This plate closes a racing quadcopter's frame from below and clamps four 5 mm thick arms against a plate above. The battery, 35 mm wide, is strapped to its underside, so nothing may stand out there.

Datum: craft centre, x forward.
- M3 screws enter from below at (±24.7, ±11.2) and (±18.7, ±6.5).
- Heads of the board screws sit above the plate at (±10, ±10) and need a 2 mm key from below. Their washers are 7 mm across.
- The battery strap passes over the plate between those washers and down both sides.

Full thrust levers each arm's inner end down on the plate with about 70 N near the inner screw. A 2.4 GHz antenna works just above, so the plate must not shade it. Cost matters more than the last gram. Dry outdoor use; 3,000 a year.

The antenna rules out a conducting sheet and the cost aim rules out a dear one, so I take 2 mm phenolic laminate and rout it. A 2 mm cutter does outline and windows, hence 1.2 mm corner radii.

The underside faces up on the machine, so the countersinks are cut in the same setting. For M3 heads they open to 6.72 mm and go 1.76 mm deep, which leaves 0.24 mm of straight hole. With flush heads the plate can hardly be thinner. The eight screw holes are 3.2 mm.

Four 4.5 mm holes let the key through to the board screws. Each long side has a shallow notch with a 13 mm flat, where the strap lies. Four triangular windows take out weight between the screws. The plate measures about 68 x 44 mm.

CAD program (CadQuery, mm):

```python
"""Bottom plate. Cut with its underside up."""

import cadquery as cq

PLATE_T = 2
CORNERS = [(-1, -1), (1, -1), (1, 1), (-1, 1)]  # signs of x and y in the four quarters
ROUTED_R = 1.2  # corners left by a 2 mm cutter
POST_X = 24.7
POST_Y = 11.2
ROOT_SCREW = (18.7, 6.5)  # second screw of each arm
SUNK_HOLE, SUNK_HEAD_D = 3.2, 6.72  # the heads over the battery lie flush: ISO 10642 M3
STACK_PITCH = 20  # the 20 x 20 board pattern
DRIVER_HOLE = 4.5  # lets a key reach the stack screws
HULL = [(7, 16.5), (9, 18), (19.7, 17.6), (27, 22.3), (34, 17), (34.2, 11), (33.3, 0)]  # a quarter of the lower plates
SIDE_WINDOW = [(-5, 8), (0, 2.5), (5, 8)]
END_WINDOW = [(4.5, 0), (12.5, -5), (12.5, 5)]


def four(x, y):
    return [(a * x, b * y) for a, b in CORNERS]


def flipped(points, a=1, b=1):
    """The same run of points, mirrored and walked backward."""
    return [(a * x, b * y) for x, y in reversed(points)]


def both_sides(half):
    return half + flipped([p for p in half if p[1]], b=-1)


def rounded(points, radius):
    """A polygon with all its corners rounded."""
    return cq.Sketch().polygon(points + points[:1]).vertices().fillet(radius)


half = HULL[::-1] + flipped(HULL[::-1], a=-1)
plate = cq.Workplane("XY").placeSketch(rounded(both_sides(half), ROUTED_R)).extrude(PLATE_T)

for window in (SIDE_WINDOW, END_WINDOW):
    cutter = cq.Workplane("XY").placeSketch(rounded(window, ROUTED_R)).extrude(PLATE_T)
    for turn in (0, 180):
        plate = plate.cut(cutter.rotate((0, 0, 0), (0, 0, 1), turn))

result = (
    plate.faces(">Z")
    .workplane(origin=(0, 0, PLATE_T))
    .pushPoints(four(POST_X, POST_Y) + four(*ROOT_SCREW))
    .cskHole(SUNK_HOLE, SUNK_HEAD_D, 90)
    .faces(">Z")
    .workplane(origin=(0, 0, PLATE_T))
    .pushPoints(four(STACK_PITCH / 2, STACK_PITCH / 2))
    .hole(DRIVER_HOLE)
)
```
